- Job: upright body of a high-vacuum chamber, joining two end plates and seven port tubes. All joints must be vacuum tight.
- Datum: the body's axis and lower end. The upper end is at 300 mm.
- End plates: spigots 197.7 across, 2 long.
- Tubes 154 across: height 144, bearings -45° and 135°.
- Tubes 70 across: height 144, bearings -135° and 45°.
- Tubes 38 across: heights 38 and 250, bearing -135°. A third at bearing 45° rises 40° outward, its line crossing the axis at height 144.
- Room: the nearest level port's flange has its back 129 from the axis; nuts and bolt ends need 20 between it and this part.
- Inside: an experiment 130 across, 250 tall.
- Load: 1 bar from outside; bakes at 150 °C.
- 40 a year.

The body must hold off 1 bar and still have metal between large holes. A 304L tube, 203 outside with a 3.5 wall, leaves 27.5 mm to the nearest level port's flange. Its 196 bore keeps 29 mm of wall between the 154 and 70 tubes' holes, and 22 mm between the tilted hole and the one below it.

Taken as a plain endless tube, it buckles at 2.2 x 193,000 x (3.5/203)³ = 2.2 MPa, against 0.1 applied. That margin covers the holes, whose welded tubes also stiffen the edges.

Stock tube is not truly round, so each end is bored to 198 for 2.2 mm. This centres the spigots with 0.3 play and leaves 2.5 of wall. The port holes are 0.3 larger than their tubes and are cut on a five-axis mill, which reaches all bearings and the 40° one. 304L welds cleanly to tubes and plates of the same steel.

The model, in CadQuery:

```python
"""Shell."""

import math
import cadquery as cq

# tube outside diameters of the CF flanges
CF40_TUBE = 38
CF63_TUBE = 70
CF160_TUBE = 154
WELD_PLAY = 0.3
SHELL_D = 203
SHELL_L = 300
SHELL_WALL = 3.5
SHELL_BORE = SHELL_D - 2 * SHELL_WALL
PLATE_SPIGOT = 2
REGISTER_D, REGISTER_L = SHELL_BORE + 2, PLATE_SPIGOT + 0.2  # bored true in any shell tube, for the plates' spigots
CENTRE_H = 144
SMALL_STEP = 106
REACH = 155
REAR_REACH = 151
TILT = 40
TILT_REACH = 206
# tube, azimuth, height, tilt, reach
PORTS = {
    "window": (CF160_TUBE, -45, CENTRE_H, 0, REACH),
    "rear": (CF160_TUBE, 135, CENTRE_H, 0, REAR_REACH),
    "front": (CF63_TUBE, -135, CENTRE_H, 0, REACH),
    "back": (CF63_TUBE, 45, CENTRE_H, 0, REACH),
    "valve": (CF40_TUBE, -135, CENTRE_H + SMALL_STEP, 0, REACH),
    "gauge": (CF40_TUBE, -135, CENTRE_H - SMALL_STEP, 0, REACH),
    "tilted": (CF40_TUBE, 45, CENTRE_H, TILT, TILT_REACH),
}


def port_plane(azimuth, height, tilt):
    """The port's plane on the shell's axis, z outward."""
    a, t = math.radians(azimuth), math.radians(tilt)
    return cq.Plane(
        origin=(0, 0, height),
        xDir=(-math.sin(a), math.cos(a), 0),
        normal=(math.cos(t) * math.cos(a), math.cos(t) * math.sin(a), math.sin(t)),
    )


register = cq.Workplane("XY").circle(REGISTER_D / 2).extrude(REGISTER_L)

result = (
    cq.Workplane("XY")
    .circle(SHELL_D / 2)
    .circle(SHELL_BORE / 2)
    .extrude(SHELL_L)
    .cut(register)
    .cut(register.translate((0, 0, SHELL_L - REGISTER_L)))
)

for tube, azimuth, height, tilt, reach in PORTS.values():
    bore = cq.Workplane(port_plane(azimuth, height, tilt)).circle((tube + WELD_PLAY) / 2).extrude(reach)
    result = result.cut(bore)
```
